An unmanned aircraft measures its airspeed with a probe ahead of the left wing joint. This part is the outer tube, which senses the static pressure and leads it aft. It flies at up to 40 m/s, outdoors.

Requirements:
- Rear end: 28 mm deep in a holder with an 8.2 mm bore. The bore is 32 mm deep, and its last 4 mm are the chamber for the static air, with the outlet in its side. The wing's leading edge lies 43 mm ahead of the holder's front face.
- Front end: closed by a nose piece that adds 8 mm of length and enters with a 5.9 mm spigot, 6 mm long
- A 3 mm pitot tube runs through the middle. Static air must pass round it to a chamber behind the tube.
- Static pressure is taken at least 130 mm ahead of the leading edge, and well behind the tip.
- A careless knock of 20 N at the tip must not bend it.
- Two a year.

Holder and nose piece call for a tube of 8 mm outside and 6 mm inside, which is a stock size. It is sawn to length and drilled.

The static holes lie 64 mm behind the tube's front. With the nose piece that is 72 mm, or nine diameters, behind the tip, where the flow has settled after the nose. There are four 1 mm holes, evenly round the tube, so that a small sideslip or pitch angle averages out.

A length of 280 mm puts the holes 145 mm ahead of the leading edge. Round the pitot tube, 21 mm² stays open for the air. Nothing in the holder stops the tube at 28 mm, and pushed home it would cover the chamber's outlet and falsify the airspeed. So a line is marked round it 28 mm from its rear end, and it is glued in to that line.

Being long and thin, it needs a strong alloy. A 20 N knock at the tip acts 260 mm from the holder: 5200 / 34.4 = 151 MPa, against 503 at yield for 7075-T6.

CAD program (build123d, mm):

```python
"""Probe. The outer tube, which takes the static pressure; along z from its front."""

from build123d import *

PROBE_D = 8
PROBE_L = 280
STATIC_AT = 64
STATIC_D = 1
X = Vector(1, 0, 0)
Y = Vector(0, 1, 0)
LOW = (Align.CENTER, Align.CENTER, Align.MIN)


def facing(origin, z):
    return Location(Plane(Vector(origin), z_dir=z))


def tube(d, wall, length, cross_holes=()):
    """Along z from 0. Each of cross_holes would add a 5.2 mm hole along x; this part has none."""
    with BuildPart() as pipe:
        Cylinder(d / 2, length, align=LOW)
        Cylinder(d / 2 - wall, length, align=LOW, mode=Mode.SUBTRACT)
        for z in cross_holes:
            with Locations(Location((0, 0, z), (0, 90, 0))):
                Cylinder(2.6, d + 2, mode=Mode.SUBTRACT)
    return pipe.part


STATIC_WAYS = (X, Y, -X, -Y)

with BuildPart() as probe:
    add(tube(PROBE_D, 1, PROBE_L))
    with Locations(*[facing((0, 0, STATIC_AT), v) for v in STATIC_WAYS]):
        Cylinder(STATIC_D / 2, PROBE_D, align=LOW, mode=Mode.SUBTRACT)

result = probe.part
```
